A transport robot carries parts trays on two identical decks, 55 kg on each. Design the deck. Datum: the frame's centre line at its rear outer face.

- Side rails: 185 to 225 mm from the centre line. Rear rail: 0 to 40 mm. No rail under the front edge.
- Rear posts: 40 mm square, in the frame's outer corners; they pass the lower deck.
- Front posts: faces at 525 mm.
- M5 nuts in the rails: 85 and 507 mm along both sides (205 mm out), and 20 mm on the centre line. Heads mustn't stand up under a tray.
- Tray locators, M5: on the right at (134, 164), (74, 104), (502, 104) and (442, 164), screwed from below; on the left at (237, 205) and (297, 205), screwed into the rail.

Oily trays slide on it. 600 a year.

The load hangs between side rails 370 mm apart, so sag sets the thickness. With 8 mm phenolic laminate at about 9 GPa, 540 N spread over the deck sags 5 × 540 × 370³ / (384 × 9,000 × 22,300) = 1.8 mm. A 5 mm sheet would sag just over 7 mm. The stress is only about 4.5 MPa.

Laminate shrugs off oil and needs no coating, and a router cuts outline and holes from a flat sheet without tooling. The deck is 523.5 × 450 mm, which leaves 1.5 mm to the front posts.

The rear corners are notched 43 mm to clear the posts by 3 mm. Their inner corners have a 5.5 mm radius, so that a cutter of up to 11 mm gets round. The five rail screws are countersunk flush. The locators' holes are plain 5.5 mm, since their heads lie underneath or on the locator itself.

The part in CadQuery (millimetres):

```python
"""Rack deck. The origin is on the centre line, 435 mm ahead of the frame's rear outer face, at the deck's underside; x points forward, y to the left."""

import cadquery as cq

CLEAR = {2.5: 2.9, 3: 3.4, 4: 4.5, 5: 5.5, 6: 6.6, 8: 9}
SUNK_HEAD = 2.24  # times the thread
FRAME_L = 870
FRAME_W = 450
PROFILE = 40
CABINET_X = 90
SHELF_T = 8
POST_X = (FRAME_L - PROFILE) / 2
RAIL_Y = (FRAME_W - PROFILE) / 2
SHELF_SCREWS = ((-350, -RAIL_Y), (72, -RAIL_Y), (-350, RAIL_Y), (72, RAIL_Y), (-POST_X, 0))
LOCATOR, LOCATOR_W, LOCATOR_X, LOCATOR_Y = 88, 20, (-371, 77), -174
BAR_AT = (-168, RAIL_Y)


def shelf_outline():
    x0, x1, y, notch = -FRAME_L / 2, CABINET_X - 1.5, FRAME_W / 2, PROFILE + 3
    half = [(x0, notch - y), (x0 + notch, notch - y), (x0 + notch, -y), (x1, -y)]
    return half + [(a, -b) for a, b in half[::-1]]


def corner_locator_holes():
    near, far = LOCATOR_W / 2, LOCATOR - 18
    left, right = LOCATOR_X
    return [
        (left + far, LOCATOR_Y + near),
        (left + near, LOCATOR_Y + far),
        (right - near, LOCATOR_Y + far),
        (right - far, LOCATOR_Y + near),
    ]


def bar_locator_holes():
    return [(BAR_AT[0] + x, BAR_AT[1]) for x in (-30, 30)]


piece = (
    cq.Workplane("XY")
    .polyline(shelf_outline())
    .close()
    .extrude(SHELF_T)
    # inner corners of the notches, then the outer corners
    .edges("|Z and (not (<X or >X or <Y or >Y))")
    .fillet(5.5)
    .edges("|Z and (<X or >X or <Y or >Y)")
    .fillet(2)
)

piece = (
    piece.faces(">Z")
    .workplane(origin=(0, 0, SHELF_T))
    .pushPoints(SHELF_SCREWS)
    .cskHole(CLEAR[5], SUNK_HEAD * 5, 90)
    .faces(">Z")
    .workplane(origin=(0, 0, SHELF_T))
    .pushPoints(corner_locator_holes() + bar_locator_holes())
    .hole(CLEAR[5])
)

result = piece
```
